We need the seal between a vacuum chamber and its flat glass lid. Take the chamber axis and the top of its metal rim as datum.

The chamber has a groove with its floor 8 mm below the rim. Its inner wall leans from radius 154 at the rim to 153.2 at the floor. Its outer wall is at radius 157.3 and ends 4 mm below the rim, where a shoulder runs out to radius 159. The glass should rest 3 mm above the rim and never touch it, though air presses it down with 8 kN. Clips under the glass begin at radius 163.5.

The cabinet top lies 5 mm below the rim and has an opening of radius 161; drips must not enter that gap. The seal meets water, ethanol and acid vapour at up to 100 °C, and users lift it out by hand to clean it. Quantity: 1,000 a year.

EPDM of 70 Shore A stands water, ethanol and acid vapour at this heat. A closed ring with a lip is compression moulded in one piece, so it has no joint to leak.

The foot follows the leaning wall of the groove. The 0.8 mm undercut holds it when the lid lifts, yet the rubber gives when pulled by hand. At the floor the foot is 0.2 mm smaller in radius than the wall, so it grips.

The glass bears on a flat land from radius 153.8 to 158.8. There 8,000 N / 4,900 mm² is 1.6 MPa. A thin lip outside it rises 1 mm higher and touches the glass first, so sealing starts before the vacuum presses. The lip ends at radius 163, clear of the clips.

A skirt reaches out to radius 167 and lies on the cabinet top, covering the gap.

The part in CadQuery (millimetres):

```python
"""Lid gasket. 70 Shore A. The lip seals first. The z axis is the chamber's; z = 0 lies 259 mm below the top of its rim."""

import cadquery as cq

TOP = 254
CHAMBER_R = 159
GLASS_Z, RIM = 262, 259  # under vacuum the glass sinks about 1.3 into the gasket, and stays clear of the rim
REBATE_R, REBATE_Z, DOVETAIL, GASKET_GROOVE = 154, 255, 0.8, (157.3, 251)  # gasket seat; its groove's outer wall and floor
GLASS_R = 167


def turned(*profile):
    """A solid of revolution about z, through (r, z)."""
    return cq.Workplane("XZ").polyline(profile).close().revolve(360, (0, 0), (0, 1))


r, (wall, floor), side = REBATE_R - 0.2, GASKET_GROOVE, CHAMBER_R + 1

result = turned((r - DOVETAIL, floor), (wall - 0.1, floor), (wall - 0.1, REBATE_Z), (side, REBATE_Z), (side, TOP), (GLASS_R, TOP), (GLASS_R, REBATE_Z), (side + 0.5, REBATE_Z + 2), (side, RIM),
              (163, GLASS_Z), (162.5, GLASS_Z + 1), (159.5, GLASS_Z - 1), (158.8, GLASS_Z), (r, GLASS_Z), (r, RIM))
```
